A 2.5 mm thick locking lever with an 8 mm bore swings by some 15° on this pivot, on the bar of a miter gauge. Heights count from the lever's underside, which rests on a spacer 3 mm high. Below that is the bar, 9.4 mm thick and tapped M5 right through. An M5 x 20 cap screw with an 8.5 mm head clamps the pivot down, and must not come out under the bar, which slides in a slot. The lever has to stay free when the screw is tight, yet its side play adds to the angle's error and should be a few hundredths of a millimetre. It pushes sideways with about 120 N. Sawdust gets in; the yearly need is 1,500.

If the screw clamped the lever itself, it could not swing. This part therefore has a spigot longer than the lever is thick: 2.9 mm against 2.5 mm. The screw presses the spigot on the spacer and leaves the lever 0.4 mm of end play, enough for some dust.

The spigot is 7.96 mm across, for 0.04 mm of play in the bore. With a 5.3 mm hole for the screw its wall is 1.3 mm. The bearing pressure is low: 120 N / (8 × 2.5 mm) = 6 MPa.

The collar above is 15 mm across, which keeps the lever down, and 6 mm high. With that height the 20 mm screw enters the bar by 8.1 mm and ends 1.3 mm inside it.

Free-cutting steel is turned with spigot, shoulder and bore in one chucking, so they run true, then tumbled and blackened. Chamfers ease the spigot into the lever.

The part in FreeCAD (millimetres):

```python
"""Pivot collar. Its spigot is screwed down on the spacer, and the pawl (the locking lever) swings on it.

z = 0 is the shoulder under the collar, 2.9 above the lever's underside; the spigot hangs below it.
"""

import FreeCAD as App
import Part
from FreeCAD import Vector

EDGE, LEAD_IN = 0.5, 0.3  # chamfers on edges that a hand meets, and on the ends of spigots
CLEAR = {3: 3.4, 4: 4.5, 5: 5.3, 6: 6.6}  # clearance holes, by screw size
PLATE_T = 2.5
SPIGOT_PLAY = 0.04
PAWL_PLAY = 0.4
PAWL_BORE = 8
COLLAR_D, COLLAR_H = 15, 6
PAWL_SPIGOT = PAWL_BORE - SPIGOT_PLAY, PLATE_T + PAWL_PLAY

height = COLLAR_H
outside = COLLAR_D
bore = CLEAR[5]
bottom = Vector(0, 0, -PAWL_SPIGOT[1])

spigot = Part.makeCylinder(PAWL_SPIGOT[0] / 2, PAWL_SPIGOT[1], bottom)
end = [e for e in spigot.Edges if e.BoundBox.ZMax < -PAWL_SPIGOT[1] / 2]
spigot = spigot.makeChamfer(LEAD_IN, end)

ring = Part.makeCylinder(outside / 2, height)
rims = [e for e in ring.Edges if isinstance(e.Curve, Part.Circle)]
ring = ring.makeChamfer(EDGE, rims)
ring = ring.fuse(spigot)
ring = ring.cut(Part.makeCylinder(bore / 2, PAWL_SPIGOT[1] + height, bottom))

result = ring.removeSplitter()
Part.show(result)
```
